This part joins a lifter's 150 mm square arm, an S355 tube with a 3 mm wall, to the bearings on which it slews round a fixed upright spindle, and it passes on a tilting moment of 3.4 kN m. Measured up from the spindle's mounting face, tapered roller bearings 70 × 100 × 20 mm sit at 52 to 72 and 236 to 256 mm, an 80 × 105 × 10 mm shaft seal runs on a land from 25 to 49 mm, the arm's axis is at 155 mm, bolt heads stand below, up to 33 mm, and the spindle ends at 269 mm under a cap with four M5 screws on a 110 mm circle. The site is dusty, the bearings are greased for life, and the yearly need is 60.

The bearings are 184 mm apart between centres, so each cup takes 3.4 / 0.184 = 18.5 kN. One stiff sleeve must hold both in line.

It is turned from S355 hollow bar, which welds to the arm's steel. The outside is Ø120, which leaves 10 mm round the cups and 7.5 mm round the seal. The length is 234 mm, from 40 to 274 mm above the spindle's face: clear of the bolt heads below and of the spindle's end above. It stands 40 mm out of the tube's underside and 44 mm out of its top, with room for a weld all round at both walls.

Welding would pull finished seats out of line, so both are bored to Ø99.96 afterwards. Between them a Ø94 waist leaves a 3 mm shoulder for each cup. The seal has its own Ø105 H8 seat (105.00 to 105.05 mm) at the mouth, 10 mm deep, and goes in after the lower bearing. A shaft seal carries its own press allowance, so a seat bored 0.04 mm under size, like those of the cups, would be too small for it.

CAD program (OpenSCAD, mm):

```openscad
// Slew hub. Its lower end is on z = 0, which is 40 above the spindle's mounting face.

$fn = 96;
EPS = 0.01;

M5_D = 5;
M5_PITCH = 0.8;
M5_CORE = 4.2;
DRILL_POINT = 0.3;  // height of a 118 degree point, in diameters
LEAD_IN = 0.5;
PRESS = 0.04;
// tapered roller bearings 32914
SLEW_OUTSIDE = 100;
SLEW_HUB = 120;
SLEW_SEAL_SEAT = 105;
HUB_Z = 40;
HUB_H = 234;
SEAL_T = 10;
TAPER_W = 20;
LOW_TAPER_Z = 52;
TOP_TAPER_Z = 236;
CUP_SHOULDER = 3;
HUB_THREAD = 12;

hub_waist = SLEW_OUTSIDE - 2 * CUP_SHOULDER;

// Diameter and inner ends of the bores that the cups are pressed into.
seat = SLEW_OUTSIDE - PRESS;
low = LOW_TAPER_Z + TAPER_W - HUB_Z;
high = TOP_TAPER_Z - HUB_Z;

// The seal is pressed against a shoulder of its own, behind the lower cup and cone.
// It carries its own press allowance, so its seat is nominal, H8.
hub_outline = [
    [SLEW_SEAL_SEAT, 0, 1],
    [SLEW_HUB, 0, 1],
    [SLEW_HUB, HUB_H, 1],
    [seat, HUB_H, 1],
    [seat, high],
    [hub_waist, high],
    [hub_waist, low],
    [seat, low],
    [seat, SEAL_T, LEAD_IN],
    [SLEW_SEAL_SEAT, SEAL_T]
];

cap_circle = (SLEW_OUTSIDE + SLEW_HUB) / 2;

function section_point(corner) = [corner[0] / 2, corner[1]];

// Section points of a turned outline, given as corners [diameter, z];
// a third number chamfers that corner.
function chamfered(outline) =
    let (n = len(outline))
    [
        for (i = [0 : n - 1])
            let (
                corner = outline[i],
                p = section_point(corner),
                before = section_point(outline[(i + n - 1) % n]),
                after = section_point(outline[(i + 1) % n])
            )
            each (len(corner) == 2
                ? [p]
                : [for (other = [before, after]) p + (other - p) * corner[2] / norm(other - p)])
    ];

// A hole that ends in the drill's point, down from z = 0.
module drilled(d, depth) {
    rotate_extrude()
        polygon([
            [0, EPS],
            [0, -depth - DRILL_POINT * d],
            [d / 2, -depth],
            [d / 2, EPS]
        ]);
}

// A flat-bottomed bore, down from z = 0.
module sunk(d, depth) {
    translate([0, 0, -depth])
        cylinder(d = d, h = depth + EPS);
}

// A blind thread, drilled three pitches deeper.
module tapped(d, pitch, core, depth) {
    drilled(core, depth + 3 * pitch);
    sunk(d, depth);
}

module hub() {
    difference() {
        rotate_extrude($fn = 360)
            polygon(chamfered(hub_outline));
        for (a = [45 : 90 : 315])
            rotate([0, 0, a])
                translate([cap_circle / 2, 0, HUB_H])
                    tapped(M5_D, M5_PITCH, M5_CORE, HUB_THREAD);
    }
}

hub();
```
